Above the top tray of a serving robot, a steel bridge joins two uprights. Design the lower half of its cover, which hands will brush when goods are taken out. It carries no load.

Datum: centreline x 0, middle of the uprights y 0, h measured along them. The upright covers end just below h 777; they span x 211 to 232 and y ±47. An upper cover meets this one along a line through (232,777), (229,828), (125,897) and (88,802) in x and h, mirrored, with rounded corners.

The bridge is 62 wide. Its underside is at h 828 from x 123 outward, slopes down, and runs at h 798 within x ±71. At each end a leg, from x 223.5 to 228.5, runs down into the upright. Its 4.5 mm holes at (±195,0) let screws pass up into the upper cover. Two 5 mm cables run along its rear edge, out to y 37.5 within x ±123, and out to y 42 where they come up from the uprights at x ±223. Indoors, wiped daily; 4,000 a year.

The bridge with its cables has to drop in from above, so the part is a trough, open at the top and at both ends. It is moulded in PC-ABS with 2.5 mm walls.

Its underside follows the bridge: low in the middle at h 793, higher towards the sides. In the middle it reaches only 5 mm below the steel, which saves height for goods on the top tray. The lower edges have 5.5 mm radii for hands.

The flanks widen by about half a degree upward, which is enough to release from the mould. The outer edge leans in 3° up to the shoulder, so the mould's halves can shut on it.

At x ±195 a hollow pillar rises to the bridge's underside. A screw goes up the pillar, through the bridge and into the upper cover, so two screws clamp both covers. Its head disappears in the pillar.

The model, in CadQuery:

```python
"""Arch tub."""

from math import radians, sin, tan
import cadquery as cq

SIDES = (1, -1)  # the robot's left is +x; the screen faces -y
COVER_WALL = 2.5
WELL_DRAFT = 1.5
SHUT_OFF = 3
WELL_R = 7
HALF_DEPTH, INNER_X, OUTER_X, EDGE_R = 47, 211, 232, 5.5
SEAM_H = 777
ARCH_TOP = [(OUTER_X, SEAM_H, 0), (OUTER_X - 0.8, 827, 35), (125, 897, 9), (88, 802, 40)]
ARCH_SEAM = [ARCH_TOP[0], (OUTER_X - (828 - SEAM_H) * tan(radians(SHUT_OFF)), 828, 35), *ARCH_TOP[2:]]  # tub and cap part along it, so it leans in up to the shoulder
ARCH_UNDER = [(INNER_X, SEAM_H, 0), (INNER_X - 0.6, 812, 16), (128, 825, 55), (77, 793, 45)]
ARCH_SCREW_X = 195
BRIDGE_H = 828


def outline(plane, corners):
    """A closed outline on a workplane, through corners (x, y) or (x, y, radius); the first one is sharp."""
    points = [cq.Vector(c[0], c[1]) for c in corners]
    line = plane.moveTo(points[0].x, points[0].y)
    for k, corner in enumerate(corners[1:], 1):
        here, radius = points[k], corner[2] if len(corner) > 2 else 0
        if not radius:
            line = line.lineTo(here.x, here.y)
            continue
        back, on = (points[k - 1] - here).normalized(), (points[(k + 1) % len(points)] - here).normalized()
        half = back.getAngle(on) / 2
        reach = radius / tan(half)
        start, end = here + back * reach, here + on * reach
        crown = here + (back + on).normalized() * (radius / sin(half) - radius)
        line = line.lineTo(start.x, start.y).threePointArc((crown.x, crown.y), (end.x, end.y))
    return line.close()


def shifted(corners, by):
    """An open line of corners, moved to its left; its radii stay concentric."""
    points = [cq.Vector(c[0], c[1]) for c in corners]
    lefts = [cq.Vector(0, 0, 1).cross(b - a).normalized() for a, b in zip(points, points[1:])]
    moved = []
    for corner, here, a, b in zip(corners, points, lefts[:1] + lefts, lefts + lefts[-1:]):
        spot, radius = here + (a + b) * (by / (1 + a.dot(b))), corner[2] if len(corner) > 2 else 0
        moved.append((spot.x, spot.y, radius - by * (1 if a.cross(b).z > 0 else -1) if radius else 0))
    return moved


def both_sides(half):
    """Corners of the +x half, followed by their mirror images."""
    return [*half, *((-c[0], *c[1:]) for c in reversed(half))]


def at_screws(height):
    """A workplane at the height, with the arch's screw places on it."""
    return cq.Workplane("XY", origin=(0, 0, height)).pushPoints([(s * ARCH_SCREW_X, 0) for s in SIDES])


def pegs(height, radius, length, draft):
    """Drafted bosses at the arch's screws: each has its tip at the height and widens downward."""
    peg = cq.Solid.makeCone(radius, radius + length * tan(radians(draft)), length, cq.Vector(0, 0, 0), cq.Vector(0, 0, -1))
    return at_screws(height).eachpoint(lambda loc: peg.moved(loc), True)


def arch_line(half, by=0.0, below=0.0):
    """The arch's upper or lower edge from the left seam to the right one, moved outward by `by`."""
    (x0, h0, _), (x1, h1, _) = half[:2]
    return shifted(both_sides([(x0 - (x1 - x0) * below / (h1 - h0), h0 - below, 0), *half[1:]]), -by)


def tub_body(inset=0.0):
    """The dark arch as a solid; with an inset, the room in it, open upward and at both seams."""
    top, under = arch_line(ARCH_SEAM, 2 * inset, 10), arch_line(ARCH_UNDER, inset, 10)
    half = HALF_DEPTH - inset
    depth = half + 5
    flanks = [(half - 0.2, SEAM_H - 20), (half + 1.3, SEAM_H + 140)]
    front = cq.Workplane("XZ", origin=(0, depth, 0))
    side = cq.Workplane("YZ", origin=(-300, 0, 0))
    soffit = outline(front, under).extrude(2 * depth).val()
    body = (
        outline(cq.Workplane("XZ", origin=(0, depth, 0)), top + under[::-1])
        .extrude(2 * depth)
        .intersect(outline(side, both_sides(flanks)).extrude(600))
    )
    body = (
        body.faces(">Y or <Y")
        .edges()
        .filter(lambda e: soffit.distance(cq.Vertex.makeVertex(*e.positionAt(0.5).toTuple())) < 0.01)
        .fillet(EDGE_R - inset)
    )
    if not inset:
        body = body.cut(cq.Workplane("XY", origin=(0, 0, SEAM_H - 20)).box(600, 200, 20, centered=(True, True, False)))
    return body


room = tub_body(COVER_WALL).cut(pegs(BRIDGE_H, WELL_R - 1, 15, WELL_DRAFT))

result = (
    tub_body()
    .cut(room)
    .cut(pegs(BRIDGE_H - COVER_WALL, WELL_R - 3, 15, WELL_DRAFT))
    .cut(at_screws(BRIDGE_H - COVER_WALL).circle(3.9 / 2).extrude(COVER_WALL))
)
```
